This piece joins a robot's upper arm tube to the shoulder joint. It must come off at a customer's site with an open spanner. Datum: the joint's port face, z toward the tube.

The port is 145 mm across, with a 114 mm pilot bore 7 deep. Ten M6 screws on a 128 mm circle, one of them on the x axis, are already started in it; their washers are 12 mm wide and the heads 5.6 tall in all. An M3 lock screw points inward at +y, z −3.5.

The tube, 108 × 3 mm, begins at z 18 and is bored to 103 mm for 31 mm. It is bonded on, and a 4 × 6 mm pin at z 33, 162° round from x, fixes its angle. A rubber band, 1.2 thick, will cover the screws flush with the port.

Wires run through the middle. The joint can bend the connection with 425 N m. We build 3,000 arms a year.

The fitter has to hang the arm on its screws before tightening them, so the rim has keyholes: 12.4 mm eyes for the washers, and 6.6 mm slots that run 9° round. The rim is 4 mm thick. Above it a slot 6.3 mm high is turned down to 114 mm diameter, just enough for the 5.6 mm heads and open all round for the spanner. Above the washers 4.7 mm is left, so the 10 mm spanner must be a thin one, about 4 mm at the jaws; many ordinary ones are too thick.

Behind the slot the collar's face slopes in to the tube, 7° off flat, with a 3 mm fillet at its root. The band sits in a seat 1.2 mm below the port's surface.

The lap is 30 mm long and 102.8 mm across, which leaves 0.1 mm for glue. Under 425 N m the bond sees about 1.7 MPa. A 96 mm bore lightens the piece and passes the wires. It is turned from thick 6061-T6 tube, which saves the 1.1 kg core of a solid bar; still, about three quarters of the tube goes to chips, as the lap is so much slimmer than the rim. Then the keyholes are milled.

CAD program (build123d, mm):

```python
"""Shoulder tube end."""

import math
from types import SimpleNamespace as Sizes
from build123d import *

UPPER_ARM = 612
CLEAR = {2: 2.4, 2.5: 2.7, 3: 3.4, 4: 4.5, 5: 5.5, 6: 6.6}
CAP_HEAD = {2: (3.8, 1.5), 2.5: (4.5, 2), 3: (5.5, 2.5), 4: (7, 3), 5: (8.5, 4), 6: (10, 5), 8: (13, 6)}  # head, key
HEX_HEAD = {3: (5.5, 2, 7, 0.5), 4: (7, 2.8, 9, 0.8), 6: (10, 4, 12, 1.6)}  # flats, height, washer, its thickness
KEYHOLES = 10
SPIGOT_H = 6.5
SPIGOT_WALL = 3
PILOT_PLAY = 0.06
ALIGN_Z = -3.5
ALIGN_HOLE = 3.1
LARGE_LINK = Sizes(name="Large", screw=6, length=16, circle=128, rim=5.5, pilot=114, twist=9, gap=7, spanner=9)
SHOULDER_LINK = Sizes(name="Shoulder", screw=6, length=14, circle=128, rim=4, pilot=114, twist=9, gap=6.3)  # the low collar under the upper arm
MEDIUM_LINK = Sizes(name="Medium", screw=4, length=12, circle=101, rim=4.5, pilot=90, twist=11, gap=5, spanner=8)
FLAT_RING = 1.2
BEARING_W = 7
GREASE_PLATE = 2.5
BULKHEAD = 8
CORD_SET = 0.8
SCREW_RING = 1.5
STANDOFF_Z = -2
STANDOFF = 20
PLATE_WEB = 3
NUT_H = 2.4
BOARD_T = 1.6
PLATE_Z, PLATE_H = STANDOFF_Z + STANDOFF, PLATE_WEB + NUT_H
BOARD_Z = PLATE_Z + PLATE_H
STAR_CLEAR = 0.5
ROD = 2
TIE_POST_Y = -6
PIN_ANGLE = 212


def sin(angle):
    return math.sin(math.radians(angle))


def cos(angle):
    return math.cos(math.radians(angle))


def tan(angle):
    return math.tan(math.radians(angle))


def polar(radius, angle):
    return radius * cos(angle), radius * sin(angle)


def circle_of(diameter, count, first=0):
    return [polar(diameter / 2, first + 360 * k / count) for k in range(count)]


def module(**given):
    """A joint module's sizes, with those that follow from them."""
    s = Sizes(**{"housing": f"{given['name']} housing", "port_link": given["link"], **given})
    s.seat = s.gear_z + s.gear_len  # the shoulder that the gear is screwed to
    s.race_z = s.gear_z + s.spline_w
    s.stack_z = s.seat + GREASE_PLATE + 1 + s.turns
    s.ceiling = s.stack_z + s.stack + s.turns + 1
    s.deck = s.ceiling + BULKHEAD
    s.front_bearing = s.gear_z - CORD_SET - BEARING_W
    s.bearing_d, s.cam_seat, s.rotor_seat, s.seal_land = s.shaft + 12, s.shaft + 2, s.shaft + 3, s.shaft + 5
    s.gear_thread = s.gear_screw_len - (s.seat - s.race_z - 1) + 1.5
    s.counterbore, s.screw_seat = CAP_HEAD[s.gear_screw][0] + 0.5, s.gear_screw - SCREW_RING  # of the output flange; the heads lie flush
    s.spline_thread = s.screw_seat + s.gear_screw_len - s.race_z + 1.5
    s.plate_boss = s.axle_bearing + 4
    s.groove_d = s.link.circle - 2 * s.link.spanner
    s.lid_seat = s.deck + BOARD_Z + BOARD_T + s.lid_post
    s.posts = circle_of(s.lid_circle, s.lid_screws, 180 / s.lid_screws)
    s.star_r = s.solenoid_r - ROD / 2 - STAR_CLEAR  # its arms reach to the middle of the pin
    s.solenoid_at, s.pin_at, s.lead_at = polar(s.solenoid_r, PIN_ANGLE), polar(s.star_r, PIN_ANGLE), polar(s.lead_r, s.lead_angle)
    s.tie_at = s.board_flat - 2, TIE_POST_Y
    s.disc_r, s.ring_r, s.way_r = 20.5 + s.spread, 14.5 + s.spread, 33 + s.spread
    return s


LARGE = module(name="Large", r=75, top=176, rim_z=141, slant=18, port_z=89.3, port_x=86.7, port_r=74.5, nose=12, band=14, ring_w=5, lid_screws=6, lid_circle=128,
               link=LARGE_LINK, gear=32, gear_z=14, gear_d=142, gear_len=42, spline_d=110, spline_w=14, pitch_d=81, brim=3.5, grease_d=122,
               gear_screw=5, gear_circle=132, gear_screw_len=35, spline_circle=100,
               stator_d=110, stack=29, turns=7, rotor_d=66, shaft=30, shaft_bore=24, clip=1.5, clip_groove=28.6, clip_lug=5, axle=20, axle_body=22, axle_bore=17, axle_bearing=27,
               solenoid_r=38, lead_r=47, lead_angle=24, lead_hole=10, spread=8, board_r=68, board_flat=56, lead_way=44, pad=(26, 18), lid_post=28,
               axle_socket=(-28, 5), port_socket=(36, -13), motor_socket=33, pad_at=(-25, 28), shim_d=42, wave_turns=2, wave_t=0.8, wave_force=900, flats=28, disc_seat=27,
               bundle=4, coil_post=1, coil_h=30, coil_tie_h=15)
MEDIUM = module(name="Medium", r=58.5, top=139, rim_z=110, slant=18, port_z=69.5, port_x=66, port_r=58, nose=9.3, band=11.3, ring_w=4.5, lid_screws=4, lid_circle=97,
                link=MEDIUM_LINK, gear=25, gear_z=12, gear_d=110, gear_len=34, spline_d=85, spline_w=10, pitch_d=63, brim=3, grease_d=94,
                gear_screw=4, gear_circle=102, gear_screw_len=30, spline_circle=77,
                stator_d=85, stack=23, turns=4.5, rotor_d=50, shaft=25, shaft_bore=20, clip=1.2, clip_groove=23.9, clip_lug=4.4, axle=17, axle_body=18, axle_bore=14.5, axle_bearing=23,
                solenoid_r=31, lead_r=38, lead_angle=30, lead_hole=10, spread=4, board_r=52.5, board_flat=43, lead_way=35, pad=(26, 18), lid_post=15,
                axle_socket=(-26, 4), port_socket=(25, -15), motor_socket=24, pad_at=(-20, 22.5), shim_d=35, wave_turns=3, wave_t=0.5, wave_force=480, flats=23.2, disc_seat=22,
                bundle=3, coil_post=0, coil_h=17, coil_tie_h=9)
SHOULDER = module(**{**vars(LARGE), "housing": "Shoulder housing", "port_x": 83, "port_r": 72.5, "port_link": SHOULDER_LINK})
UPPER_TUBE, FOREARM_TUBE = Sizes(d=108, wall=3, pin_side=180), Sizes(d=86, wall=2.5, pin_side=0)
TUBE_LAP, RING_SEAT, LAP_CUT, LAP_GLUE = 30, 0.8, 0.5, 0.1  # bonded lap in a bored seat
TUBE_PIN, TUBE_PIN_L = 4, 6  # a flush pin at the back of each lap clocks the ends, so that the joints' axes are parallel
SHOULDER_END = Sizes(name="Shoulder", link=SHOULDER_LINK, r=SHOULDER.port_r, tube=UPPER_TUBE, length=18, ring_z=1, lip=1.5, cone=7, flare=3)
ELBOW_END = Sizes(name="Elbow", link=MEDIUM_LINK, r=MEDIUM.port_r, tube=UPPER_TUBE, length=13, ring_z=3.7, lip=2, cone=0, flare=0)
UPPER_TUBE.length = UPPER_ARM - SHOULDER.port_x - MEDIUM.port_x - SHOULDER_END.length - ELBOW_END.length
DOWN = (Align.CENTER, Align.CENTER, Align.MAX)


def broken(profile):
    """A profile of (r, z) corners; a third number chamfers that corner."""
    points = []
    for before, corner, after in zip(profile[-1:] + profile[:-1], profile, profile[1:] + profile[:1]):
        if len(corner) == 2:
            points.append(corner)
            continue
        for other in (before, after):
            share = corner[2] / math.dist(corner[:2], other[:2])
            points.append((corner[0] + (other[0] - corner[0]) * share, corner[1] + (other[1] - corner[1]) * share))
    return points


def half_section(profile):
    with BuildSketch(Plane.XZ) as sketch:
        with BuildLine():
            Polyline(*broken(profile), close=True)
        make_face()
    return sketch.sketch


def bore(diameter, depth):
    Cylinder(diameter / 2, depth, align=DOWN, mode=Mode.SUBTRACT)


def radial(radius, angle, z):
    """A plane that looks outward from a barrel."""
    return Plane((*polar(radius, angle), z), x_dir=(0, 0, 1), z_dir=(*polar(1, angle), 0))


def keyhole_eye(link):
    return HEX_HEAD[link.screw][2] + 0.4


def keyholes(link):
    """The turning side of a connection: an eye for each head, a slot for its shank, and the alignment hole in the spigot."""
    with BuildSketch() as holes:
        for k in range(KEYHOLES):
            with BuildLine(mode=Mode.PRIVATE):
                path = CenterArc((0, 0), link.circle / 2, 360 * k / KEYHOLES, link.twist)
            SlotArc(path, CLEAR[link.screw])
        with PolarLocations(link.circle / 2, KEYHOLES, link.twist):
            Circle(keyhole_eye(link) / 2)
    extrude(holes.sketch, link.rim, dir=(0, 0, 1), mode=Mode.SUBTRACT)
    with Locations(radial(link.pilot / 2 + 0.2, 90, ALIGN_Z)):
        bore(ALIGN_HOLE, SPIGOT_WALL + 1)


def spigot_profile(link):
    pilot = (link.pilot - PILOT_PLAY) / 2
    return [(link.pilot / 2 - SPIGOT_WALL, -SPIGOT_H, 0.3), (pilot, -SPIGOT_H, 0.6), (pilot, 0)]


def tube_pin_plane(tube, z):
    return radial(tube.d / 2, tube.pin_side - 180 / KEYHOLES, z)


def collar_root(end):
    """Where the collar's slope meets the tube."""
    return end.tube.d / 2, end.link.rim + end.link.gap + end.lip + (end.r - 0.2 - end.tube.d / 2) * tan(end.cone)


def tube_end_profile(end):
    """Spigot, keyhole rim, the groove for the screw heads, and the lap that is bonded into the tube."""
    link, rim, seat, outer = end.link, end.r - 0.2, end.r - FLAT_RING, end.tube.d / 2
    lap, lip, tip, throat = outer - end.tube.wall + LAP_CUT - LAP_GLUE, link.rim + link.gap, end.length + TUBE_LAP, link.pilot / 2 - SPIGOT_WALL
    inner = outer - end.tube.wall - 3
    bore_step = [(inner, lip + 4 + inner - throat), (throat, lip + 4)] if inner > throat else [(inner, link.rim), (throat, link.rim + inner - throat)]
    return [*spigot_profile(link), (rim, 0, 0.3), (rim, end.ring_z), (seat, end.ring_z), (seat, link.rim), (link.pilot / 2, link.rim),
            (link.pilot / 2, lip), (seat, lip), (seat, lip + RING_SEAT), (rim, lip + RING_SEAT), (rim, lip + end.lip, 0.2),
            collar_root(end), (outer, end.length), (lap, end.length), (lap, tip, 1), (inner, tip, 0.5), *bore_step]


end = SHOULDER_END

with BuildPart() as piece:
    revolve(half_section(tube_end_profile(end)), Axis.Z)
    if end.flare:
        radius, height = collar_root(end)
        fillet(piece.edges().filter_by(GeomType.CIRCLE).sort_by_distance((radius, 0, height))[0], end.flare)
    keyholes(end.link)
    with Locations(tube_pin_plane(end.tube, end.length + TUBE_LAP / 2)):
        bore(TUBE_PIN, TUBE_PIN_L + 2)

result = piece.part
```
